The gear case in a toy knight's chest needs a lower half, 60,000 a year, open upward to a lid at 214.6 mm above the floor. Take x and y from the waist axis, y backward. With the chest, it turns on a fixed waist collar: a flange up to 192.3 mm, and a 17.5 mm rim above it. Three fixed 2 mm gear pins stand at (12.05, 0), (20.78, -3.98) and (12.75, -10.03), and a turning 2 mm shaft at (20.08, 6.05). Wheels are up to 17 mm across: one on the waist axis from 196.4 mm, one from 201.4 to 205.3 mm, the rest above 207 mm. At (-16, 0) a sprung stop pin, 3.6 mm thick and 10.4 mm long below a 4.8 mm head, slides up and down, drops into a notch 1.6 mm deep in the flange and takes up to 62 N sideways. Gear forces reach 16 N. A slide switch fills y 16 to 21 between 193 and 199 mm, its tags reach y 14, and fingers push it inward. Lid screws: (-14.5, 13.4) and (24.8, -15).

Most of the gear centres hang on this piece, so pin seats, collar fit and stop bore are moulded together and no adjustment is needed. Black ABS holds its size well and takes tapping screws; walls and floor are 1.4 mm.

The tray is stepped. Below 205 mm only the waist's and the idler's wheels need room, so the rear wall stands at y 12.6 and clears the switch's tags. Above that it widens to y 16.2 at the back and x 31 at the side for the other wheels. A rib reaches back to y 16 and supports the switch against a finger.

A 17.7 mm hole in the floor drops over the collar's rim and centres the case. Bosses 4.6 mm across give each pin 2.7 mm of seat: 1.98 mm wide for the fixed pins, a press fit, and 2.15 mm for the turning shaft.

The stop pin has its own column, joined to the tray by a web. Its 3.75 mm bore has a step for the head, so the pin cannot drop out. That it bears 62 N has to be tested.

The model, in build123d:

```python
"""Gear tray."""

import math
from itertools import accumulate
from build123d import *

RIB = 1.4
DRAFT = 1
PLAY = 0.2
SCREW_PILOT = 2.1
BOSS_D = 5.4
PIN_D = 2
RUN = 0.15
PRESS = 0.04
SWITCH_Z = 196
SWITCH_Y = 21
COLLAR_TOP = 192.3
COLLAR_RIM = 17.5
DETENT_R = 16
DETENT_D = 3.6
DETENT_L = 10.4
NOTCH_DEPTH = 1.6
MODULE = 0.5
WAIST_MODULE = 0.75
CENTRE_PLAY = 0.05
MOTOR_TEETH, FIRST_TEETH, PINION_TEETH, WHEEL_TEETH, WAIST_PINION_TEETH, WAIST_TEETH = 8, 32, 10, 30, 12, 20
TRAIN_ANGLES = (0, 37, -86, -143, -168)  # from the waist axis by idler, clutch, second and first gear to the motor
TRAY_Z = 192.5
SHELF_Z = 205
DECK_Z = 214.6
GEAR_PIN_Z = TRAY_Z + RIB
PIN_BOSS_Z = 196.6
TRAY_WELL = [(-11.2, -11.5, 8), (15, -15, 4), (26.6, -7.5, 4), (26.6, 12.6, 5), (-11.2, 12.6, 8)]
TRAY_RIM = [(-13, -17.5, 5), (20, -21.2, 8), (31, -11, 9), (31, 16.2, 9.5), (-13, 16.2, 3)]
CASE_SCREWS = [(-14.5, 13.4), (24.8, -15)]
TOP = Plane.XY
CUT = Mode.SUBTRACT
SEAM = 37  # degrees: revolved faces start away from the partings


def tan(degrees):
    return math.tan(math.radians(degrees))


def polar(r, degrees, about=(0, 0)):
    return about[0] + r * math.cos(math.radians(degrees)), about[1] + r * math.sin(math.radians(degrees))


def rect(u0, u1, v0, v1, r=0):
    return [(u0, v0, r), (u1, v0, r), (u1, v1, r), (u0, v1, r)]


def outline(points, inset=0.0, height=0.0):
    """A closed wire through corners (u, v, radius), drawn in by inset."""
    def around(items):
        return zip(items[-1:] + items[:-1], items, items[1:] + items[:1])

    given = [Vector(p[0], p[1], height) for p in points]
    hand = math.copysign(1, sum(a.cross(b).Z for a, b, _ in around(given)))
    ways = [((b - a).normalized(), (c - b).normalized()) for a, b, c in around(given)]
    corners = [b + Vector(0, 0, hand).cross(u + v) * (inset / (1 + u.dot(v))) for b, (u, v) in zip(given, ways)]
    stops = []
    for (a, b, c), (u, v), point in zip(around(corners), ways, points):
        turn = math.atan2(u.cross(v).Z, u.dot(v))
        if len(point) > 2 and point[2]:
            r = max(point[2] - inset * hand * math.copysign(1, turn), 0.2)
            run = min(r * math.tan(abs(turn) / 2), 0.49 * (b - a).length, 0.49 * (c - b).length)
            stops.append((b - u * run, b + (v - u).normalized() * (run * math.tan(abs(turn) / 4)), b + v * run))
        else:
            stops.append((b,))
    edges = []
    for _, stop, following in around(stops):
        edges += [Edge.make_three_point_arc(*stop)] if len(stop) > 1 else []
        edges.append(Edge.make_line(stop[-1], following[0]))
    return Wire(edges)


def prism(plane, points, h0, h1, draft=DRAFT, inset=0.0):
    """An outline extruded from height h0, where it has its size, to h1, with draft."""
    if not draft:
        return Solid.extrude(plane * Face(outline(points, inset, h0)), plane.z_dir * (h1 - h0))
    return terrace(plane, points, [(h0, inset), (h1, inset + abs(h1 - h0) * tan(draft))])


def terrace(plane, points, levels):
    """An outline lofted through levels (height, inset)."""
    return Solid.make_loft([plane * outline(points, inset, h) for h, inset in levels], ruled=True)


def turned(plane, profile, at=(0, 0), start=SEAM, angle=360):
    """A profile (radius, height, blend) revolved about the plane's normal."""
    section = Rot(0, 0, start) * (Plane.XZ * Face(outline(profile)))
    return plane * (Pos(*at) * Solid.revolve(section, angle, Axis.Z))


def peg(plane, at, d, h0, h1, draft=0.0):
    """A round peg or hole, d across at h1 and wider by its draft toward h0."""
    return turned(plane, [(0, h0), (d / 2 + abs(h1 - h0) * tan(draft), h0), (d / 2, h1), (0, h1)], at)


def one(*solids):
    return solids[0].fuse(*solids[1:]) if len(solids) > 1 else solids[0]


def common(a, b):
    """The solids that two shapes share."""
    shared = a & b
    return [s for shape in (shared if isinstance(shared, list) else [shared]) for s in shape.solids()]


def raised(skin, shapes):
    """Relief: shapes, trimmed by a skin that lies over the wall."""
    return [s for shape in shapes for s in common(shape, skin)]


def screw_boss(plane, at, h0, h1):
    """A boss from inside the wall, h0, to its face, h1."""
    return peg(plane, at, BOSS_D, h0, h1, 0.5)


def pilot(plane, at, h0, h1):
    """The cored hole for a tapping screw, from its mouth at h0."""
    r = SCREW_PILOT / 2 + 0.05
    return turned(plane, [(0, h0), (r, h0), (r - abs(h1 - h0) * tan(0.5), h1), (0, h1)], at)


def centres(a, b, module=MODULE):
    return module * (a + b) / 2 + CENTRE_PLAY


TRAIN = [(WAIST_TEETH, WAIST_PINION_TEETH, WAIST_MODULE), *[(WHEEL_TEETH, PINION_TEETH)] * 3, (FIRST_TEETH, MOTOR_TEETH)]
_, IDLER_AT, CLUTCH_AT, SECOND_AT, FIRST_AT, MOTOR_AT = accumulate(
    zip(TRAIN, TRAIN_ANGLES), lambda at, stage: polar(centres(*stage[0]), stage[1], at), initial=(0, 0),
)


def blind_bore(d, mouth, floor):
    """A round hole from mouth to floor, with a lead-in at its mouth."""
    return turned(TOP, [(0, mouth), (d / 2 + 0.2, mouth), (d / 2, mouth + math.copysign(0.3, floor - mouth)), (d / 2, floor), (0, floor)])


def tray_room(wall=RIB):
    return one(prism(TOP, TRAY_WELL, SHELF_Z + 2, TRAY_Z + wall, 0.7, wall), prism(TOP, TRAY_RIM, DECK_Z + 1, SHELF_Z + wall, 0.7, wall))


def detent_bore():
    """Open to the top, with a step for the pin's head."""
    r, wide, step = (DETENT_D + RUN) / 2, DETENT_D / 2 + 0.8, COLLAR_TOP - NOTCH_DEPTH + DETENT_L - 0.1
    return turned(TOP, [(0, TRAY_Z), (r, TRAY_Z), (r + 0.08, step), (wide, step), (wide + 0.13, DECK_Z), (0, DECK_Z)], (-DETENT_R, 0))


pins = (IDLER_AT, SECOND_AT, FIRST_AT)
with BuildPart() as tray:
    add([prism(TOP, TRAY_WELL, SHELF_Z + 2, TRAY_Z, 0.7), prism(TOP, TRAY_RIM, DECK_Z, SHELF_Z, 0.7)])
    add([peg(TOP, (-DETENT_R, 0), 7.4, DECK_Z, TRAY_Z, 0.7), prism(TOP, rect(-DETENT_R + 2, -10, -1.6, 1.6), DECK_Z, TRAY_Z, 0.7)])
    add([peg(TOP, at, BOSS_D, DECK_Z, SHELF_Z + 0.6, 0.5) for at in CASE_SCREWS])
    add(prism(TOP, rect(2.6, 4.2, 11.5, SWITCH_Y - 5), SHELF_Z + 1, SWITCH_Z - 3, 0.7))  # backs the switch against a finger's push
    add(tray_room(), mode=CUT)
    add([peg(TOP, at, 4.6, TRAY_Z + 1, PIN_BOSS_Z, DRAFT) for at in (*pins, CLUTCH_AT)])
    add(raised(tray_room(RIB / 2), [screw_boss(TOP, CASE_SCREWS[1], SHELF_Z + 0.6, DECK_Z)]))
    add([Pos(*at) * blind_bore(PIN_D - PRESS / 2, PIN_BOSS_Z, GEAR_PIN_Z) for at in pins], mode=CUT)
    add(Pos(*CLUTCH_AT) * blind_bore(PIN_D + RUN, PIN_BOSS_Z, GEAR_PIN_Z - 0.1), mode=CUT)
    add([pilot(TOP, at, DECK_Z + 1, SHELF_Z + 1.8) for at in CASE_SCREWS], mode=CUT)
    add([detent_bore(), blind_bore(COLLAR_RIM + PLAY, TRAY_Z, TRAY_Z + 2)], mode=CUT)

result = tray.part
```
